Job: join a robot's riser ring to the insulating block under it. The block has no threads, so its screws must find their hold in your piece.

Datum is the block's top face and the common axis.
- From below: four M10 screws on a 150 mm circle at 45°, 135° and so on, which stand 22 mm out of the block, and two 10 mm dowels on the same circle at 0° and 180°, 14 mm out.
- From above: a ring, 190 mm outside, with a centring spigot of 125.96 mm, 3 mm high. Its four M8 screws, on a 150 mm circle from 22.5° in steps of 90°, reach 15 mm in.
- The block has screw wells of 28 mm at ±95 and ±58 mm from the axis. They must stay open to a socket key.

The robot tips it with 440 N m and turns it with 200. The stand is lifted often, so save weight. 200 a year, outdoors.

The M10 screws stand out by 22 mm, so the disc is 24 mm thick and takes all of that as thread. At 440 N m the most loaded screw pulls with 440 / (2 x 0.075 m) = 2.9 kN, which M10 threads in 6061 hold easily.

The screw wells begin 97.3 mm from the axis, so an outside of 190 mm matches the ring above and still leaves them open by 2.3 mm.

Nothing needs the middle. A 120 mm bore saves 0.7 kg and lets the disc be turned from thick tube. At the top the bore opens to 126 mm, 4 mm deep: it centres the spigot, which ends 1 mm above the step, so that the faces meet first.

Two blind reamed holes, 15 mm deep, take the dowels, which carry the turning load: 200 / 0.15 m = 1.3 kN each. The M8 and M10 threads go right through.

The part in FreeCAD (millimetres):

```python
"""Lower disc."""

import math
import FreeCAD as App
import Part
from FreeCAD import Vector

STAND_DOWEL, STAND_DOWEL_SET = (10, 30), 14                 # two on each side of the block, and how deep they sit in the metal
DISC = 190
DISC_BORE = 120
LOWER_DISC = 24
DISC_CIRCLE = 150


def polar(radius, angle, z=0):
    return Vector(radius * math.cos(math.radians(angle)), radius * math.sin(math.radians(angle)), z)


def turn(*corners):
    """Revolves corners (radius, z) about the z axis."""
    points = [Vector(r, 0, z) for r, z in corners]
    face = Part.Face(Part.makePolygon(points + points[:1]))
    return face.revolve(Vector(0, 0, 0), Vector(0, 0, 1), 360)


def circle_of(count, diameter, z, first=0):
    return [polar(diameter / 2, first + 360 * k / count, z) for k in range(count)]


def drill(places, d, depth):
    return [Part.makeCylinder(d / 2, depth, at) for at in places]


def stand_dowel_holes(apart, z, length=STAND_DOWEL_SET):
    """The dowels carry the base's torque through the spacer block, whatever the laminate does to the screws' preload."""
    return drill(circle_of(2, apart, z), STAND_DOWEL[0], length + 1)


def lower_disc_holes():
    return (drill(circle_of(4, DISC_CIRCLE, 0, 45), 10, LOWER_DISC)
            + drill(circle_of(4, DISC_CIRCLE, 0, 22.5), 8, LOWER_DISC)
            + stand_dowel_holes(DISC_CIRCLE, 0))


def make_lower_disc():
    bore, recess, rim = DISC_BORE / 2, DISC_BORE / 2 + 3, DISC / 2
    disc = turn(
        (bore, 0.5), (bore + 0.5, 0),
        (rim - 1, 0), (rim, 1),
        (rim, LOWER_DISC - 1.5), (rim - 1.5, LOWER_DISC),
        (recess + 0.5, LOWER_DISC), (recess, LOWER_DISC - 0.5),
        (recess, LOWER_DISC - 4),
        (bore, LOWER_DISC - 4),
    )
    return disc.cut(lower_disc_holes())


result = make_lower_disc()
Part.show(result)
```
